This body holds the adjusting valve of a prosthetic knee's air cylinder and must come out for service. Depths are from its seat in the frame. The frame offers a 12.2 mm seal bore to 2.6 mm (its first 0.9 mm is a lead-in cone from 12.7), an M12 × 0.75 thread to 12.5, whose 11.25 mm core hole runs on to 21, and a 10.6 mm bore to 37; the upper chamber's port opens at 15.5 and the lower one's at 33.5. Inside turns a hollow knob on an M8 × 0.5 thread, with a 6.9 mm stem, a 6.7 mm collar above a plug of 5.47 mm, and a 4.5 mm neck above the collar. Its 30 degree cone must find a 5.5 mm seat at 22.5. From the middle setting it moves 0.75 mm each way, and fully open it must stop dead under 650 N. A lip seal of 8 mm runs round its tail. Air peaks near 8 bar.

Fine threads, a seat and several bores must share one axis, so the body is a cartridge turned from brass C360 bar, with thread, gallery and seat cut in one chucking. Brass also lets the steel knob turn without seizing.

An O-ring near the flange shuts the mouth: a 10.5 mm groove in the 12.2 mm bore squeezes its 1 mm cord by 15 %. A second ring at 23 mm parts the two ports. Between them a 10 mm wide waist gathers air from a 2.5 mm cross hole, so the body may stop at any angle. The lower end is bored 8 mm for the lip seal.

To stop the opening knob, two 1.5 mm pins cross the body beside the knob's neck and catch its collar. They slip into 1.6 mm holes with 2 mm spot faces, and the frame's bore keeps them in. A 2 mm slot across the flange takes the key.

The model, in CadQuery:

```python
"""Valve body."""

import math
import cadquery as cq

LEAD = 0.4
SMALL_LEAD = 0.3
SEAL_LEAD = 20  # degrees, of the cone that leads the knob's O-ring from the thread into the gallery
VALVE_BORE_D = 10.6
VALVE_MOUTH_L = 2.6
CARTRIDGE_D = 12
CARTRIDGE_L = 11
SLIP = 0.05  # play of the body in the frame's bore
VALVE_FLANGE_D, VALVE_FLANGE_T, VALVE_KEY_W, VALVE_KEY_H = 13.3, 1.4, 2, 0.7  # slotted for a tubular key
VALVE_RING_D = 10.5
SEAT_RING_D = 9
SEAT_RING_Z = -23
SEAT_RING_W = 1.4
VALVE_RING_W = 1.6  # its groove keeps the upper ring below the mouth's cone
VALVE_RING_Z = VALVE_RING_W / 2 - VALVE_MOUTH_L
VALVE_END, VALVE_THREAD_END, VALVE_GALLERY_D, VALVE_SEAT_Z, VALVE_SEAT_D = -32, -11, 7, -22.5, 5.5
VALVE_GROOVE_D, VALVE_GROOVE_Z, VALVE_HOLE_Z, VALVE_HOLE_D = 10, (-21.4, -13.5), -20, 2.5
LIP_D = 8
LIP_BORE_END = -24.5
KNOB_THREAD_D = 8
KNOB_PITCH = 0.5
KNOB_NECK_Z = (-19.6, -16.2)
STOP_PIN_D = 1.5
STOP_PIN_X = 3.05
STOP_PIN_HOLE_D, STOP_PIN_SPOT_D, STOP_PIN_SPOT_Y = 1.6, 2, 3.4  # each pin slips into a drilled hole that starts on a spot face
TURNS_OPEN = 1.5
STOP_PIN_Z = KNOB_NECK_Z[0] + TURNS_OPEN * KNOB_PITCH + STOP_PIN_D / 2


def turn(*corners):
    """A round piece through corners (diameter, height)."""
    return cq.Workplane("XZ").polyline([(d / 2, z) for d, z in corners]).close().revolve(360, (0, 0, 0), (0, 1, 0))


def groove(floor_d, open_d, z, width):
    return turn((floor_d, z - width / 2), (open_d, z - width / 2), (open_d, z + width / 2), (floor_d, z + width / 2))


outside, (low, high) = VALVE_BORE_D - SLIP, VALVE_GROOVE_Z
body = turn(
    (0, VALVE_END),
    (outside - 2 * LEAD, VALVE_END),
    (outside, VALVE_END + LEAD),
    (outside, -CARTRIDGE_L),
    (CARTRIDGE_D, 0.7 - CARTRIDGE_L),
    (CARTRIDGE_D, 0),
    (VALVE_FLANGE_D, 0),
    (VALVE_FLANGE_D, VALVE_FLANGE_T),
    (0, VALVE_FLANGE_T),
)
body = (
    body.cut(groove(VALVE_RING_D, CARTRIDGE_D + 1, VALVE_RING_Z, VALVE_RING_W))
    .cut(groove(VALVE_GROOVE_D, VALVE_BORE_D, (low + high) / 2, high - low))
    .cut(groove(SEAT_RING_D, VALVE_BORE_D, SEAT_RING_Z, SEAT_RING_W))
)

# the bore, from the knob's thread down to the lip
relief_d, relief_end = KNOB_THREAD_D - KNOB_PITCH, VALVE_THREAD_END - 2 * KNOB_PITCH
seal_lead_l = (relief_d - VALVE_GALLERY_D) / 2 / math.tan(math.radians(SEAL_LEAD))
bore = turn(
    (0, VALVE_FLANGE_T),
    (KNOB_THREAD_D, VALVE_FLANGE_T),
    (KNOB_THREAD_D, VALVE_THREAD_END),
    (relief_d, VALVE_THREAD_END),
    (relief_d, relief_end),
    (VALVE_GALLERY_D, relief_end - seal_lead_l),
    (VALVE_GALLERY_D, VALVE_SEAT_Z),
    (VALVE_SEAT_D, VALVE_SEAT_Z),
    (VALVE_SEAT_D, LIP_BORE_END),
    (LIP_D, LIP_BORE_END),
    (LIP_D, VALVE_END + SMALL_LEAD),
    (LIP_D + 2 * SMALL_LEAD, VALVE_END),
    (0, VALVE_END),
)
body = body.cut(bore)

# cross hole and stop pin holes
cross_hole = cq.Workplane("XZ").center(0, VALVE_HOLE_Z).circle(VALVE_HOLE_D / 2).extrude(VALVE_BORE_D, both=True)
pins = [(STOP_PIN_X, STOP_PIN_Z), (-STOP_PIN_X, STOP_PIN_Z)]
pin_holes = cq.Workplane("XZ").pushPoints(pins).circle(STOP_PIN_HOLE_D / 2).extrude(VALVE_BORE_D, both=True)
pin_spots = (
    cq.Workplane("XZ", origin=(0, STOP_PIN_SPOT_Y, 0))
    .pushPoints(pins)
    .circle(STOP_PIN_SPOT_D / 2)
    .extrude(STOP_PIN_SPOT_Y - VALVE_BORE_D)
)
body = body.cut(cross_hole).cut(pin_holes).cut(pin_spots)

# key slot
key_slot = cq.Workplane("XY", origin=(0, 0, VALVE_FLANGE_T)).box(VALVE_FLANGE_D + 1, VALVE_KEY_W, 2 * VALVE_KEY_H)
result = body.cut(key_slot)
```
